A toy robot dances on two driven wheels, and each needs a grippy tread for tables and smooth floors; that makes 100,000 a year. The wheel's rim is 19.2 mm across and 8 mm wide, with a ridge round its middle 0.5 mm high, 1.6 mm wide at the foot and 0.6 mm at the top; its axis runs 12 mm above the floor and it turns in a window 9.4 mm wide. Each wheel carries up to 2.7 N and should grip to about 19 mN·m before it slips, and the tread must not creep off or come loose in a child's hands.

Grip of 19 mN·m at 12 mm radius under 2.7 N asks for a friction of 0.6, which a soft thermoplastic elastomer can give on a clean floor; the grade is to be tested. It moulds like any plastic and needs no curing.

The axis height sets 24 mm outside. The bore is 18.7 mm, so the tyre stretches by about 2.7 per cent onto the rim and holds without glue. The stretch adds about 0.2 mm to the outer radius, to be checked on the first parts. A groove inside takes the wheel's ridge and stops sideways creep. The same shape strips off the mould's core, since the material gives.

The tyre is 8 mm wide with bevelled edges, 0.7 mm clear of the window on each side. Twenty-four cross grooves, 0.5 mm deep, break up the tread and leave lands of about 2 mm.

The model, in CadQuery:

```python
"""Tyre."""

import cadquery as cq

WHEEL_D = 24
WHEEL_WIDE = 8
RIM_D = 19.2
TREADS = 24
BEAD = (0.5, 0.8)  # height and half width of the ridge that holds the tyre

half, rim, r = WHEEL_WIDE / 2, RIM_D / 2 - 0.25, WHEEL_D / 2
upper = [
    (r - 0.04, half - 0.6),
    (r - 0.6, half),
    (rim, half),
    (rim, BEAD[1]),
    (rim + BEAD[0], BEAD[1] - BEAD[0]),
]
lower = [(x, -z) for x, z in reversed(upper)]

treads = (
    cq.Workplane("XY")
    .polarArray(r + 0.1, 180 / TREADS, 360, TREADS)
    .circle(0.6)
    .extrude(half, both=True)
)

tyre = (
    cq.Workplane("XZ")
    .polyline([(r, 0)] + upper + lower)
    .close()
    .revolve(360, (0, 0), (0, 1))
    .cut(treads)
)

result = tyre
```
